- Closes the open inner side of a sandwich toaster's handle, where fingers rest, next to a 200 °C plate. One design fits lid and base: 200,000 a year.
- Datum: plate centre, rim plane; y rearward, depths into the shell.
- Handle opening: an arch of 161 radius, front at y −182.7, rounded by 56 into sides at x ±112.4. Its finger hole has a lip through (±67, −146) and (0, −168), with corners of 7, and narrows rearward by 8° a side. Its rear wall, 113.5 wide, stands flush from y −132 to −129.7. Handle face 1.5 deep.
- Screw posts for 2.9 mm screws at (±40, −170.5), (±89.5, −132), tops 5.5 deep.
- The plate's front edge is at y −119 and grows 0.9 forward. Its two tongues, 14 wide, tops 5.5 deep at (±76.5, −124.5), must be held down yet slide.
- In the lid, a latch 32 wide pivots at y −177, 6.5 deep. Its 3.6 mm stubs press outward on the cover at x ±18.5 with 30 N each, and its heels push rearward with about 21 N at y −177. Slots in the lid's bearings, 3.25 wide at the mouth, from y −173.25 to −170, can take that push.

The cover touches metal at 200 °C and is gripped by hand, so it is phenolic, which neither melts nor creeps there. Transfer moulding suits the volume but allows no snaps, hence four screws in moulded seats and a plain 3 mm wall.

Its rear edge stands at y −120.5, 1.5 mm from the cold plate, which needs 0.9. Small pads hold the tongues down, and a lug beside each guides it with 0.46 mm of play when cold.

The latch's pull bends the strip in front of the finger hole, only 8.7 mm wide. Between screws 80 mm apart the moment is 30 x 21.5 = 645 N·mm, which gives 49 MPa in the flat strip. A rib behind it, 3 x 2.8 mm, brings the tension down to 18 MPa.

The rib also drops into the bearings' slots, so the heels cannot push the cover back on its screws. The front edge, cut back to y −177, is the latch's stop.

CAD program (CadQuery, mm):

```python
"""Handle cover."""

from math import radians, sqrt, tan
import cadquery as cq

PLATE_WALL = 2.5
LAND = -5
UNDER = LAND - PLATE_WALL
SCREW_CLEAR = 3.4
TONGUES = [(s * 76.5, -124.5) for s in (-1, 1)]
TONGUE_W = 14
TONGUE_TOP = -5.5
WALL = 2.2
HALF_W, NOSE, ARCH_R, ARCH_CORNER = 116, -186, 165, 60
BASE_REAR = 137
HANDLE_TOP = -1.5
STEP_Y = -119.5
SIDE_SLOPE = 21
GRIP_HALF, GRIP_REAR, GRIP_END, GRIP_FRONT, GRIP_R, GRIP_NOTCH = 67, -132, -146, -167, 6, 114
GRIP_SPLAY = 8
POST_D = 5.8
COVER_T, COVER_GAP, SEAT_D, SEAT_DEPTH = 3, 0.25, 6.6, 2.2
COVER_BACK, GROWTH = HANDLE_TOP - COVER_T, 1  # the cover stands back by what the hot plate grows in length
GRIP_SCREWS, CORNER_SCREWS = [(s * 40, -170.5) for s in (-1, 1)], [(s * 89.5, -132) for s in (-1, 1)]
COVER_SCREWS, COVER_BOSS = GRIP_SCREWS + CORNER_SCREWS, COVER_BACK - 1  # its bosses stand on the shell's posts
BEAM_Y, BEAM_W, BEAM_H, BEAM_DRAFT = -171.5, 3, 2.8, 3  # a rib on the back carries the latch's pull to the screws
RECESS_W = 35
PIVOT_Y = -177


def level(z, x=0, y=0):
    return cq.Workplane("XY", origin=(x, y, z))


def block(x, y, w, l, z0, z1, draft):
    """A block w x l at z0 that narrows toward z1 by its draft."""
    grow = -abs(z1 - z0) * tan(radians(draft))
    return (
        level(z0, x, y)
        .rect(w, l)
        .workplane(offset=z1 - z0)
        .rect(w + 2 * grow, l + 2 * grow)
        .loft(ruled=True, combine=True)
    )


def cones(spots, d, z0, z1, draft):
    """Round bosses or core pins, d across at z0, that widen toward z1."""
    cone = cq.Solid.makeCone(d / 2, d / 2 + (z1 - z0) * tan(radians(draft)), z1 - z0)
    return level(z0).pushPoints(spots).eachpoint(lambda loc: cone.moved(loc), True)


def plan(rear, inset, nose):
    """A shell seen from above: an arch and straight sides."""
    half, r = HALF_W - inset, ARCH_R - inset
    spring = nose + ARCH_R - sqrt(r**2 - half**2)
    return (
        level(COVER_BACK)
        .moveTo(-half, spring)
        .threePointArc((0, nose + inset), (half, spring))
        .lineTo(half, rear - inset)
        .lineTo(-half, rear - inset)
        .close()
        .extrude(COVER_T)
        .edges("|Z")
        .edges("<Y")
        .fillet(ARCH_CORNER - inset)
    )


def grip(grow):
    """The finger opening of a handle."""
    half = GRIP_HALF - (GRIP_REAR - GRIP_END) * tan(radians(GRIP_SPLAY))
    return (
        level(COVER_BACK)
        .moveTo(-GRIP_HALF, GRIP_END)
        .threePointArc((0, GRIP_FRONT), (GRIP_HALF, GRIP_END))
        .lineTo(half, GRIP_REAR)
        .lineTo(-half, GRIP_REAR)
        .close()
        .extrude(COVER_T)
        .edges("|Z")
        .fillet(GRIP_R)
        .faces(">Z")
        .wires()
        .toPending()
        .offset2D(grow)
        .extrude(-COVER_T, combine=False)
    )


def cover_plate():
    """The cover lies flush between the handle's wall and the lip of its finger opening."""
    inset = WALL + COVER_T * tan(radians(SIDE_SLOPE)) + 2 * COVER_GAP
    rear = level(COVER_BACK, 0, STEP_Y - GROWTH).box(300, 300, COVER_T, centered=(True, False, False))
    notch = (
        level(COVER_BACK, 0, GRIP_REAR)
        .box(GRIP_NOTCH, 2 * (WALL + 0.6), COVER_T, centered=(True, True, False))
        .edges("|Z")
        .fillet(1)
    )
    recess = (
        level(COVER_BACK, 0, PIVOT_Y - 10)
        .box(RECESS_W, 20, COVER_T, centered=(True, True, False))
        .edges("|Z")
        .fillet(1.5)
    )
    return plan(BASE_REAR, inset, NOSE - 0.3).cut(rear).cut(grip(1 + COVER_GAP)).cut(notch).cut(recess)


beam_l = 2 * GRIP_SCREWS[1][0] - POST_D - 1.5
screw_holes = level(COVER_BOSS).pushPoints(COVER_SCREWS).circle(SCREW_CLEAR / 2).extrude(HANDLE_TOP - COVER_BOSS)

result = (
    cover_plate()
    .union(block(0, BEAM_Y, beam_l, BEAM_W, COVER_BACK, COVER_BACK - BEAM_H, BEAM_DRAFT))
    .union(cones(COVER_SCREWS, SEAT_D + 3, COVER_BOSS, COVER_BACK, 10))
    .cut(cones(COVER_SCREWS, SEAT_D, HANDLE_TOP - SEAT_DEPTH, HANDLE_TOP, 3))
    .cut(screw_holes)
)

# a pad holds each tongue of the plate down, and a lug guides it
result = result.union(cones(TONGUES, POST_D, TONGUE_TOP, COVER_BACK, 10))
lug_x = TONGUES[1][0] - (TONGUE_W + 2.8) / 2
for x in (-lug_x, lug_x):
    result = result.union(block(x, TONGUES[0][1], 2.2, 5, COVER_BACK, UNDER + 0.5, 3))
```
